Background: a prosthetic hook tilts on two short pivots, one on each side, 240 a year in all. Each joins a steel lock sector, which moves with the hook, to a fixed aluminium lug. Distances are from the wrist's middle plane, along the pivot.

- Sector: outer face at 6.5 mm, with a seat 6 mm across and 2.2 mm deep round an M3 thread.
- Lug: from 6.7 to 11 mm, bored 6 mm. It must turn freely and may not be pinched.
- Outside the lug there is room for a radius of 4.6 mm.
- Movement: 30° each way, by hand, many times a day.
- Load: 1,500 N across the pivot while locked.
- Sweat and rain; no play that the wearer can feel.

An M3 screw alone would be a poor pivot: its thread would wear in the lug. A bush round it gives a smooth journal and lets the screw do nothing but clamp.

The bush bottoms in the sector's seat, so the screw pulls it tight against steel. Its head starts at 11.1 mm, 0.1 mm outside the lug, and the lug stays free however hard the screw is drawn. The journal is 5.99 mm (g6, 5.988 to 5.996 mm) in a 6 mm bore reamed to H7. A journal of 5.96 mm would have 0.04 mm of play, and that is too much: the lock holds the hook only about 10 mm from the pivot, so at the fingertips, 155 mm away, it grows to 0.6 mm, which the wearer can feel. The closer journal has 0.014 mm on average and 0.024 mm at most, which makes 0.2 mm at the fingertips and at worst nearly 0.4 mm. The loosest pairs may still just be felt, but an h6 journal, the next closer, could bind in the lug.

So close a fit asks something of the neighbours. The lug's designer is asked to hold the bore to H7 after anodising, which narrows it, and the sector's designer to hold the seat to 6 mm H7 after hardening. The screws that hold the sectors to the hook are drawn tight only once both bushes are in, so that the seats line up with the lugs.

With a 3.4 mm hole for the screw, 1.3 mm of wall remains. At 1,500 N the section sees 79 MPa in shear. The load acts at the middle of the lug, 2.35 mm out from the sector's face, and so adds 186 MPa in bending there, which the hardened steel bears several times over. The lug sees 58 MPa of bearing pressure. The head, 8.6 mm across and 1.1 mm thick, stays inside the free radius.

It is turned from stainless 420, hardened so that it doesn't wear, and ground on the journal. Chamfers lead it into the seat.

The part in build123d (millimetres):

```python
"""Pivot bush."""

from build123d import *

CLEARANCE = {1.6: 1.8, 2: 2.4, 2.5: 2.9, 3: 3.4, 4: 4.5, 5: 5.5}
EDGE = 0.3


def corners(profile):
    """A turned profile of (diameter, z) or (diameter, z, chamfer), as points (radius, z)."""
    points, out = [Vector(p[0] / 2, p[1]) for p in profile], []
    for k, p in enumerate(profile):
        steps = [(points[j % len(points)] - points[k]).normalized() * p[2] for j in (k - 1, k + 1)] if len(p) > 2 else [Vector()]
        out += [((points[k] + step).X, (points[k] + step).Y) for step in steps]
    return out


def half_section(profile):
    """The sketch that is revolved about z."""
    return Plane.XZ * Face(Wire.make_polygon(corners(profile)))


def hole_tool(holes):
    """What one of the holes takes away, entering at the origin along +z."""
    d, depth, mouth, above = holes.d, holes.depth, holes.mouth, -0.5
    if holes.seat:
        profile = [(holes.seat[0], above), (holes.seat[0], holes.seat[1]), (d, holes.seat[1])]
    else:
        profile = [(mouth, above), (mouth, 0), (d, (mouth - d) / 2)] if mouth else [(d, above)]
    if holes.through or holes.kind in ("flat", "bore"):
        profile += [(d, depth + 0.5 * holes.through), (0, depth + 0.5 * holes.through)]
    elif holes.kind == "drill":
        profile += [(d, depth), (0, depth + 0.18 * d)]
    else:
        core = d - (holes.lead if holes.kind == "tap" else 0.2)
        profile += [(d, depth), (core, depth), (core, holes.drilled), (0, holes.drilled + 0.18 * core)]
    return Solid.revolve(half_section([(0, above), *profile]), 360, Axis.Z)


def cut_holes(*groups):
    """Drills the part that is being built."""
    for holes in groups:
        tool = hole_tool(holes)
        add([tool.moved(Plane(point, z_dir=holes.way).location) for point in holes.points], mode=Mode.SUBTRACT)


def turned(profile, *holes):
    with BuildPart() as part:
        revolve(half_section(profile), Axis.Z)
        cut_holes(*holes)
    return part.part


SECTOR_OUT = 6.5
LUG_OUT = 11
BUSH_D = 6
BUSH_SINK = 2.2
BUSH_FLANGE = (8.6, 1.1)
BUSH_PLAY = 0.01                # the journal is ground to g6, for a bore of 6 H7
PIVOT_BUSH = [(CLEARANCE[3], SECTOR_OUT - BUSH_SINK), (BUSH_D - BUSH_PLAY, SECTOR_OUT - BUSH_SINK, EDGE), (BUSH_D - BUSH_PLAY, LUG_OUT + 0.1), (BUSH_FLANGE[0], LUG_OUT + 0.1),
              (BUSH_FLANGE[0], LUG_OUT + 0.1 + BUSH_FLANGE[1], 0.5), (CLEARANCE[3], LUG_OUT + 0.1 + BUSH_FLANGE[1])]

result = turned(PIVOT_BUSH)
```
